- Guides a hardened punch, 119.8 mm in diameter, where it enters the chip chamber of a briquetting press, and keeps chips from riding up with it.
- Sits in the top of a steel block, 340 x 260 mm, with a 122 mm chamber bored through. Datum: the block's top face and the punch's axis.
- The block's seat for it is 150 mm across and 55 mm deep, widened to 206 mm in the top 12 mm. Four M10 threads in that step lie on a 176 mm circle, at 45° to the block's sides.
- A side opening for chips reaches up to 62 mm below the top face.
- At rest the punch's end is 44 mm below the top face. It travels 365 mm down and back, some 200 times an hour.
- At the bottom of the stroke a 210 mm collar on the punch stops 10 mm above the top face.
- Screws in 33 mm counterbores occupy the top face at (±90, ±107).
- Grease comes through a hole in the block's rear side, 32 mm below the top face.
- Wet, abrasive chips below.
- Needed: 40 a year.

Steel sliding in steel could seize here, so the sleeve is phosphor bronze, turned from hollow bar with seat and bore in one chucking. They are then true to each other.

The bore is 120 mm, 0.2 mm over the punch. The body is 149.95 mm across and 54.5 mm long. It ends above the chip opening, yet the resting punch never leaves it: 10.5 mm of sleeve remain below the punch's end. The bore's lower edge is left sharp to scrape chips off, while the other edges at both ends are broken by 1 mm.

A rim of 205 x 12 mm holds it down with four countersunk M10 screws. Rim and heads don't stand above the block, so the collar's 10 mm stays free, and the rim passes inside the four counterbores.

Grease enters a 5 mm wide groove round the outside, passes a 4 mm hole and spreads in a matching groove round the punch.

The model, in CadQuery:

```python
"""Guide sleeve."""

import cadquery as cq

CLEAR, SINK_D = {6: 7, 8: 10, 10: 11, 12: 14, 16: 18, 20: 22}, {10: 24.4, 12: 20, 16: 26, 20: 33}
BREAK = 1
PLAY = 0.1

BRIQUETTE_D = 120
GUIDE_D = 150
GUIDE_L = 55
GUIDE_RIM_D, GUIDE_RIM_H, GUIDE_HOLES, GREASE_Z, GREASE_GROOVE = 205, 12, (176, 4, 45), 23, (2, 5)


def groove(root, width, z, outside):
    """A groove round the z axis, from its root to the diameter that it opens into."""
    return (
        cq.Workplane("XY", origin=(0, 0, z - width / 2))
        .circle(max(root, outside) / 2)
        .circle(min(root, outside) / 2)
        .extrude(width)
    )


depth, width = GREASE_GROOVE
holes_d, count, start = GUIDE_HOLES

rim = cq.Workplane("XY").circle(GUIDE_RIM_D / 2).extrude(-GUIDE_RIM_H)
sleeve = (
    cq.Workplane("XY")
    .circle((GUIDE_D - PLAY / 2) / 2)
    .extrude(-(GUIDE_L - 0.5))
    .union(rim)
    .faces(">Z")
    .workplane(origin=(0, 0, 0))
    .hole(BRIQUETTE_D)
)
sleeve = sleeve.faces(">Z").edges().chamfer(BREAK)
sleeve = sleeve.faces("<Z").edges(cq.selectors.RadiusNthSelector(-1)).chamfer(BREAK)

sleeve = sleeve.cut(groove(GUIDE_D - 2 * depth, width, GREASE_Z - GUIDE_L, GUIDE_RIM_D))
sleeve = sleeve.cut(groove(BRIQUETTE_D + 2 * depth, width, GREASE_Z - GUIDE_L, BRIQUETTE_D - 1))
sleeve = sleeve.cut(
    cq.Workplane("XZ", origin=(0, 0, GREASE_Z - GUIDE_L))
    .circle((width - 1) / 2)
    .extrude(-GUIDE_D / 2)
)

result = (
    sleeve.faces(">Z")
    .workplane(origin=(0, 0, 0))
    .polarArray(holes_d / 2, start, 360, count)
    .cskHole(CLEAR[10], SINK_D[10], 90)
)
```
